- Corner post of a steel-framed cabinet. It carries one rear door and is one of four points by which the cabinet is lifted.
- Datum: x from the cabinet's left side, y from the front, z from the floor.
- The post's outer corner is at x 2550, y 1350. It reaches from z 115 to the roof sheet at z 2065.
- Frame rails meet it at z 115 to 175, 275 to 315 and 2025 to 2065.
- The door opening begins at x 2510. Three surface hinges lie on the rear face, centred at z 520, 1170 and 1820. Each has two M5 screws, 15 mm above and below its centre, at x 2523.5.
- The door is 791 × 1704 mm and about 24 kg.
- A threaded lifting plug, 35.7 mm square, sits inside the top end.
- Lifting: up to 1,000 kg, possibly on two posts only.
- Solvent vapour and spills. 40 a year.

A lifting plug has to go inside the top, so the post is a hollow square: 40 × 40 × 2 mm tube in 304, whose 36 mm bore takes the plug with 0.15 mm a side. It is sawn to 1,950 mm, then drilled and tapped.

If two posts carry the lift, each takes 4.9 kN. On 294 mm² of steel that is 17 MPa.

The hinge screws go straight into the rear wall, in six M5 threads. A 2 mm wall holds only two and a half turns, but the door asks little: 235 N × 0.397 m over 1.3 m between the outer hinges pulls the top one with about 72 N.

The threads lie 13.5 mm in from the door's side of the post, which puts the hinge pin in the middle of the 3 mm door gap. 304 stands the vapour and welds directly to the rails.

CAD program (build123d, mm):

```python
"""Rear right post. The origin is the middle of its foot, at x 2530, y 1330, z 115 in the cabinet.
It is drawn turned half round: -y is the cabinet's rear, and +x its left."""

from collections import namedtuple
from build123d import *

WIDTH = 2550
UNDER = 115
SILL = 315
TOP = 2065
TUBE = 40
TUBE_WALL = 2
TUBE_R = 4
SKIN = 1.5
PANEL = 2
LINTEL = TOP - TUBE
SPAN = WIDTH - 2 * TUBE
REAR_OPENING = (SPAN - 2 * TUBE) / 3
GAP = 3
HINGE_HOLE = 15
LONG_HANDLE = (150, 36)
Door = namedtuple("Door", "w h hinges handle handle_in handle_y window t", defaults=[SKIN])
BACK_OPENING = (REAR_OPENING, LINTEL - SILL)
REAR_DOOR = Door(*(v - 2 * GAP for v in BACK_OPENING), (-650, 0, 650), LONG_HANDLE, 55, 0, None, PANEL)
REAR_Z = (SILL + LINTEL) / 2
HINGE_IN = HINGE_HOLE - GAP / 2  # hinge screws from the edge of door and of jamb
ADD, CUT = Mode.ADD, Mode.SUBTRACT


def rod(d, start, end, mode=ADD):
    way = Vector(end) - Vector(start)
    with Locations(Plane(start, z_dir=way)):
        Cylinder(d / 2, way.length, align=(Align.CENTER, Align.CENTER, Align.MIN), mode=mode)


def frame_tube(length, h=TUBE, tapped=()):
    """Box section along z; tapped: (x, z) of M5 holes in its -y wall."""
    with BuildPart() as part:
        with BuildSketch():
            RectangleRounded(TUBE, h, TUBE_R)
            RectangleRounded(TUBE - 2 * TUBE_WALL, h - 2 * TUBE_WALL, TUBE_R - TUBE_WALL, mode=CUT)
        extrude(amount=length)
        for x, z in tapped:
            rod(5, (x, -h / 2, z), (x, 0, z), CUT)
    return part.part


def hinge_heights(*doors):
    """Heights of the hinge screws of doors, each given with the height of its middle."""
    return [z + y + s * HINGE_HOLE for door, z in doors for y in door.hinges for s in (-1, 1)]


def hinge_post(foot, top, side, *doors):
    """A post with doors hung on its right (1) or left (-1), as seen from outside."""
    return frame_tube(top - foot, tapped=[(side * (TUBE / 2 - HINGE_IN), z - foot) for z in hinge_heights(*doors)])


result = hinge_post(UNDER, TOP, 1, (REAR_DOOR, REAR_Z))
```
